- Joins two rail blocks to the arm of a hand that carries glass; one stands on each side of the beam.
- Datum: rail's centre line and the blocks' top faces; x = 0 midway between the blocks.
- Blocks: size 30, 60 mm wide, 98 mm long, centres at x ±175, four M8 threads each at ±20 x ±20 mm.
- The arm's underside is at z = 111. It must return to the same place after removal.
- An end buffer of 50 mm diameter, centred at z = 25, stands 229 mm from x = 0 at each end of the stroke.
- Load for each slider: 0.8 kN down and 0.45 kN m nose-down. Running into a buffer at full speed: up to 300 J within 30 mm.
- Fixed parts stand 35 mm from the rail's line on one side and 32 mm on the other.
- High vacuum, 0 to 80 °C. 24 a year.

The passage is 67 mm wide, so the slider keeps to the blocks' own 60 mm and clears both sides by at least 2 mm.

A sole, 450 mm long and 50 mm thick, spans both blocks. Spread over 350 mm, the nose-down moment loads a block with 0.45 / 0.35 = 1.3 kN. The sole's ends are plain faces as high as the buffer and stop 4 mm short of it, so a blow goes straight into the sole.

From the sole a neck, 240 mm long, rises to 111 mm. It is short enough to leave all eight counterbored M8 block screws open from above. Fillets of 10 mm ease the corners at its root.

On top, four M10 threads hold the arm and two dowels, reamed with it, bring it back to its place. Each dowel, pressed 15 mm into a blind hole without a vent, would shut in about 0.3 cm³ of air, which would seep into the vacuum for a long time. So each of these holes has a 3 mm vent, drilled into it from the neck's side at x = ±65, z = 93, below the dowel's end. The slider is milled from 6061 flat bar and left bare for the vacuum.

The model, in build123d:

```python
"""Lower slider."""

import math
from build123d import *

PITCH = {3: 0.5, 4: 0.7, 5: 0.8, 6: 1, 8: 1.25, 10: 1.5, 12: 1.75, 16: 2, 24: 3}
CORE = {3: 2.5, 4: 3.3, 5: 4.2, 6: 5, 8: 6.8, 10: 8.5, 12: 10.2, 16: 14, 24: 21}
CLEAR = {3: 3.4, 4: 4.5, 5: 5.5, 6: 6.6, 8: 9, 10: 11, 12: 13.5, 16: 17.5}
COUNTERBORE = {4: 8, 5: 10, 6: 11, 8: 15, 10: 18, 12: 20, 16: 26}
DOWEL_D = 10
DOWEL_IN = 16
DOWEL_PRESS = 9.98
DOWEL_VENT_D = 3


def pm(*sizes):
    """Each size on both sides of the middle."""
    return sorted({s * k for s in sizes for k in (-1, 1)})


def grid(xs, ys):
    return [(x, y) for x in xs for y in ys]


FLANGE_TOP = 1190
BOX_Z = FLANGE_TOP + 45
BOX_H = 248
BEAM_Z = BOX_Z + BOX_H
BED_T = 31
SEAT_DEPTH = 2
BED_TOP = BEAM_Z + BED_T
RAIL = dict(w=28, h=26, bolt=8, sink=12, top=45, wide=60, long=98, holes=grid(pm(20), pm(20)), tap=8)  # size 30 rail, slim block
RAIL_Z = BED_TOP - SEAT_DEPTH
SLIDE_L = 450
NECK_L = 240
BLOCK_X = pm(175)
SOLE_T = 50
SLIDE_Z = RAIL_Z + RAIL["top"]
SLIDE_HOLES = [(x + dx, y) for x in BLOCK_X for dx, y in RAIL["holes"]]
NECK_HOLES, NECK_DOWELS = pm(30, 100), pm(65)
LOWER_ARM_Z = BEAM_Z + 185
UP, PY = (0, 0, 1), (0, 1, 0)
CUT = Mode.SUBTRACT


def outline(points, plane=Plane.XY):
    """A face through corners (u, v) or (u, v, radius)."""
    if sum(a[0] * b[1] - b[0] * a[1] for a, b in zip(points, points[1:] + points[:1])) < 0:
        points = points[::-1]
    corners = []
    for before, here, after in zip(points[-1:] + points[:-1], points, points[1:] + points[:1]):
        p, radius = Vector(here[:2]), here[2] if len(here) > 2 else 0
        a, b = (Vector(before[:2]) - p).normalized(), (Vector(after[:2]) - p).normalized()
        half = math.radians(a.get_angle(b)) / 2
        back = radius / math.tan(half)
        corners.append((p + a * back, p + (a + b).normalized() * (radius / math.sin(half) - radius), p + b * back) if radius else (p,))
    edges = []
    for corner, following in zip(corners, corners[1:] + corners[:1]):
        if len(corner) == 3:
            edges.append(Edge.make_three_point_arc(*corner))
        if (following[0] - corner[-1]).length > 1e-6:
            edges.append(Edge.make_line(corner[-1], following[0]))
    return Face(Wire(edges)).moved(Location(plane))


def at_y(y):
    """Sketch in (x, z), extruded toward -y."""
    return Plane.XZ.offset(-y)


def box(u0, u1, v0, v1, radius=0):
    return [(u0, v0, radius), (u1, v0, radius), (u1, v1, radius), (u0, v1, radius)]


def both_sides(half):
    """An outline from its half on the +u side."""
    return half + [(-u, *rest) for u, *rest in half[::-1]]


def mouths(points, out):
    return [Location(Plane(origin=p, z_dir=out)) for p in points]


def top(points, z):
    return mouths([(x, y, z) for x, y in points], UP)


def bore(places, steps):
    """Cuts a hole of steps (radius, depth) at each mouth."""
    points = [(0, 0)] + [(r, -depth) for r, depth in steps] + ([(0, -steps[-1][1])] if steps[-1][0] else [])
    tool = Solid.revolve(outline(points, Plane.XZ), 360, Axis.Z)
    with Locations(*places):
        add(tool, mode=CUT)


def blind(places, d, depth, pilot, deeper):
    bore(places, [(d / 2, 0), (d / 2, depth), (pilot / 2, depth), (pilot / 2, depth + deeper), (0, depth + deeper + 0.3 * pilot)])


def tapped(places, d, depth):
    blind(places, d, depth, CORE[d], 3 * PITCH[d])


def dowelled(places, d=DOWEL_PRESS):
    blind(places, d, DOWEL_IN + 1.5, DOWEL_D - 0.2, 0.5)


def counterbored(places, d, depth, sink):
    bore(places, [(COUNTERBORE[d] / 2, 0), (COUNTERBORE[d] / 2, sink), (CLEAR[d] / 2, sink), (CLEAR[d] / 2, depth)])


height = LOWER_ARM_Z - SLIDE_Z
neck = pm(RAIL["wide"] / 2)

wide, middle = RAIL["wide"], sum(neck) / 2
with BuildPart() as part:
    extrude(outline(both_sides([(SLIDE_L / 2, 0), (SLIDE_L / 2, SOLE_T), (NECK_L / 2, SOLE_T, 10), (NECK_L / 2, height)]), at_y(wide / 2)), wide)
    if neck[1] < wide / 2:
        extrude(outline(box(-SLIDE_L, SLIDE_L, SOLE_T + 12, height), at_y(wide / 2)), wide / 2 - neck[1], mode=CUT)
    counterbored(top(SLIDE_HOLES, SOLE_T), 8, SOLE_T, 11)
    tapped(top(grid(NECK_HOLES, [middle]), height), 10, 25)
    dowelled(top(grid(NECK_DOWELS, [middle]), height))
    # Vents from the neck's side into the room under each dowel
    bore(mouths([(x, neck[1], height - DOWEL_IN - 2) for x in NECK_DOWELS], PY), [(DOWEL_VENT_D / 2, 0), (DOWEL_VENT_D / 2, neck[1] - middle)])

result = part.part
```
